This standing axle carries a hub motor in a hotel robot's driven wheel. Positions run along it from the tyre's middle, outward positive.

- Clamp: a 16 wide round-bottomed seat from -62 to -32; a plate closes it from below, stopping 6.3 from the axis.
- Bearing 6003 (bore 17) from -28 to -18, and 6001 (bore 12) from 14 to 22. Their outer rings turn. A wave washer, 12.2 x 17 and 0.6 high when fitted, pushes the 6001 outward.
- Stator: bore 20, pressed on from 0 to 12.
- Three AWG18 and eight AWG28 leads must pass from the stator's inner side, between -16 and -2, to the inner end.
- Loads: 540 N upward at the tyre in a shock, and 12 N m of motor reaction, which must not turn the axle.
- 4,000 a year.

The axle is cantilevered, so bending at the clamp's edge rules: 540 N x 32 mm = 17.3 N m. The section there, 16 mm with an 8 mm bore and a flat, has about 330 mm³, which gives 52 MPa. C45 bears that easily. It is turned and bored, milled, and ground on its seats.

The diameters step down from a 22 mm collar. The collar stops the 6003 on one side and the stator on the other. The stator's seat is 20.04 mm, for a press fit. The bearing seats are 16.99 and 11.99 mm, so the standing inner rings can slide and the wave washer, on its 16 mm shoulder at 13.4, can preload both bearings.

The leads enter through an 8.4 mm slot in the collar and leave by the bore. A flat 6.5 mm below the axis takes the reaction torque. It stands 0.2 mm proud of the clamp's stop, so the plate always squeezes the axle.

The model, in build123d:

```python
"""Axle. z runs along it, outward from the tyre's middle; on the robot +y is up."""

from build123d import *

INNER_BEARING, INNER_BEARING_AT = (17, 22.8, 35, 10), -28  # 6003: bore, inner ring, outside, width
OUTER_BEARING, OUTER_BEARING_AT = (12, 17.1, 28, 8), 14  # 6001
SEAT_PLAY = 0.01
WAVE_H = 0.6
AXLE_D, AXLE_FLAT, AXLE_END, AXLE_BORE = 16, 6.5, -62, 8
AXLE_COLLAR_D, STATOR_SEAT_D, AXLE_SLOT, AXLE_FLAT_L = 22, 20, (-16, -2), 30.5
AXLE_CHAMFER, AXLE_BORE_END, AXLE_SLOT_W = 0.4, -6, 8.4


def front(y, z=0):
    """A plane that faces -y; its sketch has x to the right and height upward from z."""
    return Plane((0, y, z), (1, 0, 0), (0, -1, 0))


def level(z):
    return Plane.XY.offset(z)


def circles(plane, points, d):
    with BuildSketch(plane) as sketch:
        with Locations(*points):
            Circle(d / 2)
    return sketch.sketch


def oblongs(plane, points, w, h, r):
    with BuildSketch(plane) as sketch:
        with Locations(*points):
            RectangleRounded(w, h, r) if r else Rectangle(w, h)
    return sketch.sketch


def turned(points):
    """A body of revolution about z from (radius, z) corners; a third number rounds the corner."""
    with BuildPart() as body:
        with BuildSketch(Plane.XZ) as section:
            Polygon(*[p[:2] for p in points], align=None)
            for x, z, r in [p for p in points if len(p) == 3]:
                fillet(section.vertices().sort_by_distance((x, z))[0], r)
        revolve(axis=Axis.Z)
    return body.part


INNER_SHOULDER, AXLE_TIP = INNER_BEARING_AT + INNER_BEARING[3], OUTER_BEARING_AT + OUTER_BEARING[3]
AXLE_STEPS = [(AXLE_D - 0.04, AXLE_END, INNER_BEARING_AT - 3), (INNER_BEARING[0] - SEAT_PLAY, INNER_BEARING_AT - 3, INNER_SHOULDER),
              (AXLE_COLLAR_D, INNER_SHOULDER, 0),
              (STATOR_SEAT_D + 0.04, 0, OUTER_BEARING_AT - 2), (OUTER_BEARING[1] - 1.1, OUTER_BEARING_AT - 2, OUTER_BEARING_AT - WAVE_H),
              (OUTER_BEARING[0] - SEAT_PLAY, OUTER_BEARING_AT - WAVE_H, AXLE_TIP)]

with BuildPart() as axle:
    for d, start, end in AXLE_STEPS:
        extrude(circles(level(start), [(0, 0)], d), amount=end - start)
    rims = axle.edges().filter_by(GeomType.CIRCLE).group_by(Axis.Z)
    chamfer([rims[k].sort_by(SortBy.RADIUS)[-1] for k in (0, 1, -3, -1)], AXLE_CHAMFER)
    add(turned([(0, AXLE_END), (AXLE_BORE / 2, AXLE_END), (AXLE_BORE / 2, AXLE_BORE_END), (0, AXLE_BORE_END + 0.3 * AXLE_BORE)]), mode=Mode.SUBTRACT)
    with BuildSketch(Plane.XZ):  # the leads come out to the stator here
        with Locations((0, sum(AXLE_SLOT) / 2)):
            SlotOverall(AXLE_SLOT[1] - AXLE_SLOT[0], AXLE_SLOT_W, rotation=90)
    extrude(amount=-AXLE_COLLAR_D, mode=Mode.SUBTRACT)
    extrude(oblongs(front(-AXLE_FLAT), [(0, AXLE_END)], AXLE_D, 2 * AXLE_FLAT_L, 0), amount=AXLE_D, mode=Mode.SUBTRACT)

result = axle.part
```
